In the lift frame of a warehouse robot, two upright plates carry the bearings of the same shafts. I need the piece that holds them apart and in line on one side of the frame.

- The facing sides of the plates are 223.95 mm apart.
- Both plates are 19.05 mm thick, with a 16 H7 through seat for your part, bored in the same set-up as the bearing seats. Each seat has a 0.4 mm lead-in.
- The outer faces of both plates are free around the seats, 40 mm across.
- A cross beam 240 mm behind your part is dowelled to both plates and keeps them from turning about it.
- It carries none of the lifted load. A full rack on a 5% cross slope pushes sideways with 0.3 kN.

It lives indoors in some dust. The frame has to come apart for service. Quantity is 400 a year.

Alignment matters here, not strength. The plates' seats share a set-up with the bearing seats, so a close spigot in each one brings the bearings into line, once the dowelled beam keeps the plates from turning about the stay. The spigots are 15.98 mm in diameter, with a 1 mm lead to start them.

The body is 25.4 mm aluminium bar, left as bought. Only the ends are turned. The shoulders are 223.95 mm apart and set the plates' distance. Outside the seat's lead-in each shoulder still bears on a ring 4.3 mm wide.

The spigots are 18 mm long in plates of 19.05 mm, so they end about 1 mm below the outer face. A washer and an M8 screw at each end therefore clamp the plate against the shoulder and not the spigot's tip. The threads run 22 mm deep, past the spigot and into the thicker body.

The part in OpenSCAD (millimetres):

```openscad
// Long stay.

$fn = 96;

PLATE = 19.05;
SIDE_Y = 198;
SPINE_Y = -45;
BASE_W = 2 * SIDE_Y - PLATE;
STAY_D = 25.4;
STAY_THREAD = 22;
STAY_SPIGOT = [15.98, 18];
STAY_LEAD = 1;
M8_PITCH = 1.25;
eps = 0.01;

stay_length = BASE_W / 2 - SPINE_Y - PLATE / 2;
r = STAY_SPIGOT[0] / 2;
shoulder = stay_length / 2;
tip = shoulder + STAY_SPIGOT[1];

// From the spigot's tip to the shoulder.
upper = [
    [r - STAY_LEAD, tip],
    [r, tip - STAY_LEAD],
    [r, shoulder],
    [STAY_D / 2, shoulder]
];

// Sunk from z = 0 downwards.
module recess(d, depth) {
    translate([0, 0, -depth])
        cylinder(d = d, h = depth + eps);
}

// Blind threads, with the core hole three pitches deeper.
module tapped(d, pitch, depth) {
    recess(d, depth);
    recess(round(10 * (d - pitch + 0.01)) / 10, depth + 3 * pitch);
}

difference() {
    rotate_extrude()
        polygon(concat(
            [[0, tip]],
            upper,
            [for (i = [len(upper) - 1 : -1 : 0]) [upper[i][0], -upper[i][1]]],
            [[0, -tip]]
        ));

    for (turn = [0, 180])
        rotate([turn, 0, 0])
            translate([0, 0, tip])
                tapped(8, M8_PITCH, STAY_THREAD);
}
```
